Design the disc that joins a drone motor's magnet ring to its shaft and propeller. Heights run from the arm's face toward the propeller.

- Shaft: 17.18 mm seat at 14.8–17.3. Its head has four lugs, 5.8 wide, out to radius 12.9, from 18.5 to 23. They take thrust.
- Upper bearing: inner ring 17 × 19.9, top at 14.5, clamped against the disc with 2.4 kN.
- Propeller: 29 mm boss, four M4 on 23 mm, 7 deep, midway between the lugs, and four M3 on 20 mm, 4 deep, in the lugs. The shaft's head must stand slightly proud.
- Steel ring: 104.2 JS7 bore, 107 outside, top at 15.5.
- 42 magnets, 6 wide, evenly spaced at 5.5–12.5, between diameters 100.8 and 104.14.
- Fixed parts: bearing hub 30.4 across, up to 14.5; frame up to 9.8 within 39 mm; wires up to 14.6 between radii 30 and 49; stator core 100 across, up to 11.7.
- 91 N thrust, 3.4 N m, dust, and cooling air for the coils.
- 1,500 a year; lowest mass.

Thrust passes from propeller to lugs within the hub, so the way to the rim carries torque, not thrust. Eight slim spokes are enough for that and let air through: 5.5 wide at the root, 3.8 at the tip, 3.7 thick at the hub and about 2.2 at the rim. At 3.4 N m each carries 8.5 N and about 13 MPa.

7075-T6 is turned, with hub bore and spigot in one chucking so the magnets run true, then milled from both sides and anodised.

The spigot is 104.28 mm, a press fit in the steel ring. Below it, 2 mm fingers space the magnets.

The hub is 8 mm thick for the M4 threads. Four recesses take the lugs with 0.1 play, as the bore does the centring. The boss ends at 22.95, 0.05 under the shaft's head.

A skirt of 32.6 bore hangs over the bearing hub to 10.5, sheltering the bearing from dust and clearing the frame by 0.7. The rim also has sixteen shallow notches.

The model, in build123d:

```python
"""Rotor disc."""

import math
from build123d import *

MOTOR_D = 107
MOTOR_H = 23
LEAD_IN = 0.3
EDGE_BREAK = 0.2
BEARING_W = 5
RING_FACE_D = 19.6  # the hub's shoulder stays inside the inner ring's face
LOWER_BEARING_Z = 2
STEP_Z = LOWER_BEARING_Z + BEARING_W
SPACER_L = 2.5
UPPER_BEARING_Z = STEP_Z + SPACER_L
HUB_END = UPPER_BEARING_Z + BEARING_W
M4 = 4
CORE_D = 100
RING_BORE = 104.2
RING_Z = 5.5
RING_H = 10
MAGNETS = 42
AIR_GAP = 0.4
MAGNET_W = 6
MAGNET_L = 7
MAGNET_BORE = CORE_D + 2 * AIR_GAP
RIM_Z = RING_Z + RING_H
RIM_END = 18.8
SPIGOT_D = RING_BORE + 0.08  # press fit in the ring, both turned to IT7
MAGNET_SEAT_Z = RING_Z + MAGNET_L
FINGER_H = 2  # fingers of the spigot space the magnets
MAGNET_SLOT_W = MAGNET_W + 0.1
NOTCH_FLOOR = 18
NOTCH_ROOT_D = 104.4
NOTCH_R = 3
NOTCH_FROM, NOTCH_TO = 3.6, 12.6  # degrees to each side of a window's middle, to the centres of the ends
ROTOR_SPOKES = 8
SPOKE_ROOT_D = 40
SPOKE_ROOT_W = 5.5
SPOKE_TIP_D = 100
SPOKE_TIP_W = 3.8
SPOKE_ROOT_R = 7
SPOKE_TIP_R = 3.2
SPOKE_ROOT_Z = 18.8  # inner face, which slopes between two diameters
SPOKE_SLOPE_FROM, SPOKE_SLOPE_TO = 46, 97
SPOKE_TIP_Z = 17
DISH_Z = 22.5  # outer face, flat over the spoke roots and sloping between two diameters
DISH_FROM, DISH_TO = 52, 105
SPOKE_POCKET_W = 3.1
SPOKE_POCKET_FROM = 20.4
SPOKE_POCKET_TO = 28
SPOKE_POCKET_FLOOR = 20
SPOKE_POCKET_R = 0.5
SKIRT_D = 36.6  # the skirt shrouds the upper bearing
SKIRT_BORE = 32.6
SKIRT_Z = MAGNET_SEAT_Z - FINGER_H
SKIRT_ROOT_R = 1.5
SKIRT_EDGE = 0.5  # chamfer inside
SKIRT_EDGE_R = 1
HUB_SHOULDER_Z = HUB_END
HUB_UNDER_Z = HUB_SHOULDER_Z + 0.5
BOSS_D = 29
HEAD_PROUD = 0.05  # the shaft's head is never below the boss, so that the propeller's M3 screws can't lift the lugs off the disc
BOSS_Z = MOTOR_H - HEAD_PROUD
PROP_M4_PCD = 23  # tapped through the hub, 8 thick: the propeller's M4 screws go in 7, its M3 screws 4
PROP_M3_PCD = 20
LUGS = 4
LUG_W = 6
LUG_H = 4.5
LUG_Z = MOTOR_H - LUG_H
LUG_ROOT_R = 2.2
HUB_BORE = 17.2  # the journal passes freely
RECESS_D = 17.4  # between the lugs


def polar(r, degrees):
    return r * math.cos(math.radians(degrees)), r * math.sin(math.radians(degrees))


def spoke_pocket(start, end, width, floor, r):
    """The room of a pocket along +X, from z = 0 to its rounded floor."""
    with BuildPart() as pocket:
        with BuildSketch():
            with Locations(((start + end) / 2, 0)):
                SlotOverall(end - start, width)
        extrude(amount=floor)
        fillet(pocket.faces().sort_by(Axis.Z)[-1].edges(), r)
    return pocket.part


def disc_profile():
    """Half section of the turned disc, as (radius, z)."""
    bore, c, e = HUB_BORE / 2, LEAD_IN, SKIRT_EDGE
    return [
        (bore, HUB_SHOULDER_Z + EDGE_BREAK), (bore + EDGE_BREAK, HUB_SHOULDER_Z), (RING_FACE_D / 2, HUB_SHOULDER_Z), (RING_FACE_D / 2, HUB_UNDER_Z),
        (SKIRT_BORE / 2, HUB_UNDER_Z), (SKIRT_BORE / 2, SKIRT_Z + e), (SKIRT_BORE / 2 + e, SKIRT_Z), (SKIRT_D / 2, SKIRT_Z),
        (SKIRT_D / 2, SPOKE_ROOT_Z), (SPOKE_SLOPE_FROM / 2, SPOKE_ROOT_Z), (SPOKE_SLOPE_TO / 2, SPOKE_TIP_Z), (MAGNET_BORE / 2, SPOKE_TIP_Z),
        (MAGNET_BORE / 2, SKIRT_Z), (SPIGOT_D / 2 - c, SKIRT_Z), (SPIGOT_D / 2, SKIRT_Z + 2 * c), (SPIGOT_D / 2, RIM_Z),
        (MOTOR_D / 2, RIM_Z), (MOTOR_D / 2, RIM_END - EDGE_BREAK), (MOTOR_D / 2 - EDGE_BREAK, RIM_END), (DISH_TO / 2, RIM_END),
        (DISH_FROM / 2, DISH_Z), (BOSS_D / 2, DISH_Z), (BOSS_D / 2, BOSS_Z - EDGE_BREAK), (BOSS_D / 2 - EDGE_BREAK, BOSS_Z), (bore + c, BOSS_Z), (bore, BOSS_Z - c),
    ]


def disc_window():
    """The opening between the rotor spoke on +X and the next."""
    with BuildSketch() as window:
        Circle(SPOKE_TIP_D / 2)
        Circle(SPOKE_ROOT_D / 2, mode=Mode.SUBTRACT)
        Polygon((0, 0), (MOTOR_D, 0), polar(MOTOR_D, 360 / ROTOR_SPOKES), align=None, mode=Mode.INTERSECT)
        taper = (SPOKE_ROOT_W - SPOKE_TIP_W) / (SPOKE_TIP_D - SPOKE_ROOT_D)
        near, far = (SPOKE_ROOT_W - taper * (d - SPOKE_ROOT_D) for d in (0, MOTOR_D))
        with PolarLocations(0, ROTOR_SPOKES):
            Polygon((0, -near / 2), (MOTOR_D / 2, -far / 2), (MOTOR_D / 2, far / 2), (0, near / 2), align=None, mode=Mode.SUBTRACT)
        fillet(window.vertices().sort_by_distance((0, 0, 0))[:2], SPOKE_ROOT_R)
        fillet(window.vertices().sort_by_distance((0, 0, 0))[-2:], SPOKE_TIP_R)
    return window.sketch


def notch_angles():
    """Where each notch in the rim begins: two between each pair of spokes."""
    middles = [(k + 0.5) * 360 / ROTOR_SPOKES for k in range(ROTOR_SPOKES)]
    return [middle + offset for middle in middles for offset in (-NOTCH_TO, NOTCH_FROM)]


def lug_outline(play=0.0):
    """The recess in the disc; less play, the shaft's head."""
    with BuildSketch() as head:
        Circle(RECESS_D / 2 - play)
        with PolarLocations(PROP_M3_PCD / 4, LUGS):
            SlotCenterToCenter(PROP_M3_PCD / 2, LUG_W - 2 * play)
        fillet([v for v in head.vertices() if math.hypot(v.X, v.Y) < PROP_M3_PCD / 2], LUG_ROOT_R + play)
    return head.sketch


window, recess = disc_window(), lug_outline()
pocket = spoke_pocket(SPOKE_POCKET_FROM, SPOKE_POCKET_TO, SPOKE_POCKET_W, SPOKE_POCKET_FLOOR, SPOKE_POCKET_R)
with BuildPart() as disc:
    with BuildSketch(Plane.XZ) as section:
        Polygon(*disc_profile(), align=None)
        fillet(section.vertices().sort_by_distance((SKIRT_D / 2, SPOKE_ROOT_Z, 0))[0], SKIRT_ROOT_R)
        fillet(section.vertices().sort_by_distance((SKIRT_D / 2, SKIRT_Z, 0))[0], SKIRT_EDGE_R)
    revolve(axis=Axis.Z)
    with BuildSketch():
        with PolarLocations(0, ROTOR_SPOKES):
            add(window)
    extrude(amount=MOTOR_H, mode=Mode.SUBTRACT)
    with PolarLocations(0, ROTOR_SPOKES):
        add(pocket, mode=Mode.SUBTRACT)
    with BuildSketch():
        with PolarLocations(RING_BORE / 2, MAGNETS):
            Rectangle(MAGNET_SLOT_W, MAGNET_SLOT_W)
    extrude(amount=MAGNET_SEAT_Z, mode=Mode.SUBTRACT)
    with BuildSketch(Plane.XY.offset(RIM_Z)):
        for angle in notch_angles():
            SlotArc(CenterArc((0, 0), NOTCH_ROOT_D / 2 + NOTCH_R, angle, NOTCH_TO - NOTCH_FROM, mode=Mode.PRIVATE), 2 * NOTCH_R)
    extrude(amount=NOTCH_FLOOR - RIM_Z, mode=Mode.SUBTRACT)
    with BuildSketch(Plane.XY.offset(LUG_Z)):
        add(recess)
    extrude(amount=LUG_H, mode=Mode.SUBTRACT)
    with BuildSketch():
        with PolarLocations(PROP_M4_PCD / 2, LUGS, 180 / LUGS):
            Circle(M4 / 2)
    extrude(amount=MOTOR_H, mode=Mode.SUBTRACT)

result = disc.part
```
